An air-driven exercise glove needs a cover for the back of the right hand, to which its fingers and wrist band are sewn. Datum: the crown of the hand's back; x forward, y toward the thumb, z up.

- Wrist band seam at x = −10: y −35 to 33, top at z = 1.5, corners of radius 18, tilted 5° up toward the thumb.
- Finger seam at x = 40: y −46 to 51, arched to a 160 mm radius.
- Four flat drive feet, each 14 mm wide, are stitched on. At the finger seam they lie at 37, 13, −13 and −37 mm across the arch, splayed by 12°, 1°, −2° and −4.5°, and they reach back to about x = 17, 23, 11 and 31.
- A thumb gusset is sewn to the thumb-side hem at z = −18, from x = −10 to 27.
- Palm straps join both front corners.
- The hand is up to 85 mm broad and may be clenched.
- Each foot may pull with 17 N, 13 mm above the cloth.
- Worn on skin, indoors.
- 20,000 a year.

The cover has to widen from 68 to 97 mm within 50 mm of length while its shoulders tighten from 18 to 8 mm radius. Flat cloth would need darts, and darts would run under the feet. I stretch one piece of 2 mm jersey-faced neoprene over a form instead. It gives with the hand and is soft on skin.

The top is nearly flat at the wrist, with a 600 mm radius, to meet the band. From x = 14 forward it keeps the 160 mm arch, so all four feet find nearly the same curve. A 14 mm foot on that arch leaves only 7²/320 = 0.15 mm at its edges, which the stitches pull down. The little finger's foot overhangs the arch: at the finger seam the shoulder begins (46 − 8) · 160/152 = 40 mm out, and the foot's outer edge lies at 37 + 7 = 44 mm. The gap under that edge is about 1 mm at the seam and 1.5 mm at the foot's rear end, and there the stitches must draw the soft cloth up to the foot.

The sides end at one level hem, 18 mm below the crown, where the gusset needs it. The underside stays open, so the cover can be laid on a clenched hand. Inside, 93 mm at the knuckles clears the 85 mm hand.

CAD program (CadQuery, mm):

```python
"""Hand shell."""

import cadquery as cq

CLOTH = 2  # neoprene faced with jersey
HAND_ARCH = 160  # radius across the back of the hand
CUFF_SEAM, KNUCKLE_SEAM, SHELL_HEM = -10, 40, -18
SHELL_ROWS = [
    (CUFF_SEAM, -35, 33, 1.5, 600, 18, 5),
    (2, -39, 39, 0.5, 250, 15, 2),
    (14, -42, 44, 0, HAND_ARCH, 11, 0),
    (27, -44, 48, 0, HAND_ARCH, 9, 0),
    (KNUCKLE_SEAM, -46, 51, 0, HAND_ARCH, 8, 0),
]


def hand_form(inset=0.0, extra=0.0):
    """The back of the hand, down past the hem; longer at each end by extra."""
    first, last = SHELL_ROWS[0], SHELL_ROWS[-1]
    rows = [(first[0] - extra, *first[1:]), *SHELL_ROWS[1:-1], (last[0] + extra, *last[1:])]
    sections = []
    for x, y0, y1, crown, arch, shoulder, roll in rows:
        section = (
            cq.Sketch()
            .push([(0, -arch)])
            .circle(arch - inset)
            .reset()
            .push([((y0 + y1) / 2, 2 * SHELL_HEM - inset + arch / 2)])
            .rect(y1 - y0 - 2 * inset, arch, mode="i")
            .reset()
            .vertices("not <Y")
            .fillet(shoulder - inset)
            .reset()
        )
        place = cq.Location((x, 0, crown), (1, 0, 0), roll) * cq.Plane.named("YZ").location
        sections.append(section.faces().val().outerWire().moved(place))
    return cq.Workplane(obj=cq.Solid.makeLoft(sections))


below_hem = (
    cq.Workplane("XY")
    .workplane(offset=SHELL_HEM)
    .rect(200, 200)
    .extrude(-60)
)

result = hand_form().cut(hand_form(CLOTH, 0.2)).cut(below_hem)
```
